This body joins a hand controller's motor posts, electronics and neck. Datum: level main axis and front face; angles seen from the front.

- Posts at 90, 210 and 330 degrees, on flat faces 60 mm from the axis. Each needs four M4, 15 and 33 mm behind the front, 18.5 and 31 mm clockwise of the post's direction; 3 mm dowels at 16 and 34 mm, 24 behind; between them a 12 mm way for leads.
- Neck at 240 degrees: a tongue 7 thick, flush with the front, from 17 mm clockwise to 24 anticlockwise, ending 21 mm from the axis, with four M4.
- A front plate on six M4.
- A ring-shaped circuit board with tall plugs, on three M3, reached from behind; a rear cover on four M3.
- A triangular passage, 26 mm across its inscribed circle, stays open.
- A power resistor gives off up to 17 W.
- Load: 22 N m at the neck. 100 a year.

The posts must stand true to each other, so all three faces and their dowel holes belong to one solid piece. It is milled from 6061-T6, which also carries the resistor's heat away.

The section is a triangle with its corners cut off square, one flat for each post. A web 15 mm thick lies at the front. The tongue's seat takes 7 mm of it, and the 8 mm left hold the neck's M4 threads right through. The front plate's threads are 9.5 mm deep.

Behind the web a room 36 mm deep takes the board and its plugs. Its walls are 12 mm thick under the posts, for 8.2 mm of thread, but 4 mm on the free sides, where only countersunk M3 screws and the resistor sit. The room's corners have a radius of 6.5 mm, so a stout end mill can reach the bottom. Outline, passage and tongue seat are cut from the front, the room from the rear, and the side holes in a jig.

The part in FreeCAD (millimetres):

```python
"""Base body. z runs forward along the main axis, with the front face at z = 5; x points to 0 degrees and y up, to 90."""

import math
import FreeCAD as App
import Part
from FreeCAD import Vector

X, Y, Z = Vector(1, 0, 0), Vector(0, 1, 0), Vector(0, 0, 1)
CHAINS = range(3)


def polar(r, degrees):
    return r * math.cos(math.radians(degrees)), r * math.sin(math.radians(degrees))


def turned(point, degrees):
    """A point in a plane, turned about the origin."""
    c, s = polar(1, degrees)
    return point[0] * c - point[1] * s, point[0] * s + point[1] * c


def thrice(points):
    return [turned(p, 120 * k) for k in CHAINS for p in points]


PITCH = {2: 0.4, 2.5: 0.45, 3: 0.5, 4: 0.7, 5: 0.8, 6: 1}  # ISO coarse threads
CLEAR = {2: 2.4, 2.5: 2.9, 3: 3.4, 4: 4.5, 5: 5.5, 6: 6.6}
CSK = 2.24  # ISO 10642 head, in diameters
DOWEL_SLIP = 3.02
TONGUE_IN, TONGUE_Y, TONGUE_BACK = 21, (-17, 24), -2  # the neck's tongue lies under the front plate
TONGUE_SCREWS = [turned((x, y), 240) for x in (27, 38) for y in (-9, 16)]
SIDE = 46
END = 60
BASE_BACK = -46
BASE_FRONT = 5
BASE_WALL, END_WALL, WEB_BACK, BASE_CORNER = 4, 12, -10, 6.5
TUNNEL = 13
TUNNEL_R = 4.5
FRONT_SCREWS = thrice([(8.5, 35.5), (27, 31.5)])
REAR_SCREWS, REAR_SCREW_Z = [(k, y) for k in (0, 2) for y in (-13, 35)], -41  # on the sides that face 0 and 240 degrees
BOARD_SCREWS = thrice([(35, 41)])
BRAKE_AT = (-18, -30)
# The post's holes are in its own axes: x forward from the same origin, z clockwise of the post's direction
POST_SCREWS = [(x, z) for x in (-28, -10) for z in (18.5, 31)]
POST_DOWELS, CABLE_HOLE, CABLE_HOLE_D = [(-19, 16), (-19, 34)], (-19, 25), 12


def hole(p, kind, points, way, d, depth):
    """Holes from the points along way. kind: drill, flat (flat-bottomed), ream, bore, tap or sink (a cone of 90 degrees, d at its mouth)."""
    if kind == "sink":
        tools = [Part.makeCone(d / 2, d / 2 - depth, depth, Vector(*at), way) for at in points]
    else:
        tools = [Part.makeCylinder(d / 2, depth, Vector(*at), way) for at in points]
    return p.cut(tools)


def tapped(p, points, way, d, depth, through=False):
    p = hole(p, "drill", points, way, d - PITCH[d], depth if through else depth + 2 * PITCH[d])
    return hole(p, "tap", points, way, d, depth)


def reamed(p, points, way, d, depth):
    p = hole(p, "drill", points, way, round(d - 0.2, 1), depth + 0.6)
    return hole(p, "ream", points, way, d, depth)


def countersunk(p, points, way, screw, depth):
    p = hole(p, "drill", points, way, CLEAR[screw], depth)
    return hole(p, "sink", points, way, CSK * screw, (CSK * screw - CLEAR[screw]) / 2)


def at_z(points, z):
    return [(x, y, z) for x, y in points]


def rounded(solid, r):
    """A prism along z, with its upright edges rounded."""
    return solid.makeFillet(r, [e for e in solid.Edges if e.BoundBox.ZLength > 1])


def prism(points, back, front):
    corners = [Vector(x, y, back) for x, y in points]
    face = Part.Face(Part.makePolygon(corners + corners[:1]))
    return face.extrude(Vector(0, 0, front - back))


def hexagon(side, end, back, front, corner=0):
    """The base's section: a triangle with a corner cut off square for each post."""
    s = prism(thrice([(side, end), (end * math.sqrt(3) - 2 * side, end)]), back, front)
    return rounded(s, corner) if corner else s


def triangle(side, back, front):
    """The tunnel's section, or one parallel to it."""
    s = prism(thrice([(side, side * math.sqrt(3))]), back, front)
    return rounded(s, TUNNEL_R + side - TUNNEL)


def on_side(k, x, y, z):
    return (*turned((x, y), 120 * k), z)


def side_way(k, way):
    return App.Rotation(Z, 120 * k).multVec(way)


def make_base_body():
    p = hexagon(SIDE, END, BASE_BACK, BASE_FRONT)
    p = p.cut(hexagon(SIDE - BASE_WALL, END - END_WALL, BASE_BACK, WEB_BACK, BASE_CORNER))
    p = p.cut(triangle(TUNNEL, WEB_BACK, BASE_FRONT))
    x0, x1 = TONGUE_IN - 0.2, SIDE + 10
    y0, y1 = TONGUE_Y[0] - 0.2, TONGUE_Y[1] + 0.2
    tongue = Part.makeBox(x1 - x0, y1 - y0, BASE_FRONT - TONGUE_BACK, Vector(x0, y0, TONGUE_BACK))
    p = p.cut(rounded(tongue, 4.5).rotated(Vector(0, 0, 0), Z, 240))
    p = tapped(p, at_z(FRONT_SCREWS, BASE_FRONT), -Z, 4, 9.5)
    p = tapped(p, at_z(TONGUE_SCREWS, TONGUE_BACK), -Z, 4, TONGUE_BACK - WEB_BACK, through=True)
    p = hole(p, "flat", at_z(BOARD_SCREWS, BASE_FRONT), -Z, 5, 7)
    p = tapped(p, at_z(BOARD_SCREWS, BASE_FRONT - 7), -Z, 3, BASE_FRONT - 7 - WEB_BACK, through=True)
    for k in CHAINS:
        way, face = side_way(k, -Y), lambda points: [on_side(k, z, END, x) for x, z in points]
        p = tapped(p, face(POST_SCREWS), way, 4, 8.2)
        p = reamed(p, face(POST_DOWELS), way, DOWEL_SLIP, 5)
        p = hole(p, "drill", face([CABLE_HOLE]), way, CABLE_HOLE_D, END_WALL + 3)
    for k, y in REAR_SCREWS:
        p = countersunk(p, [on_side(k, SIDE, y, REAR_SCREW_Z)], side_way(k, -X), 3, BASE_WALL)
    p = countersunk(p, [on_side(2, SIDE, *BRAKE_AT)], side_way(2, -X), 3, BASE_WALL)
    return p.removeSplitter()


result = make_base_body()
Part.show(result)
```
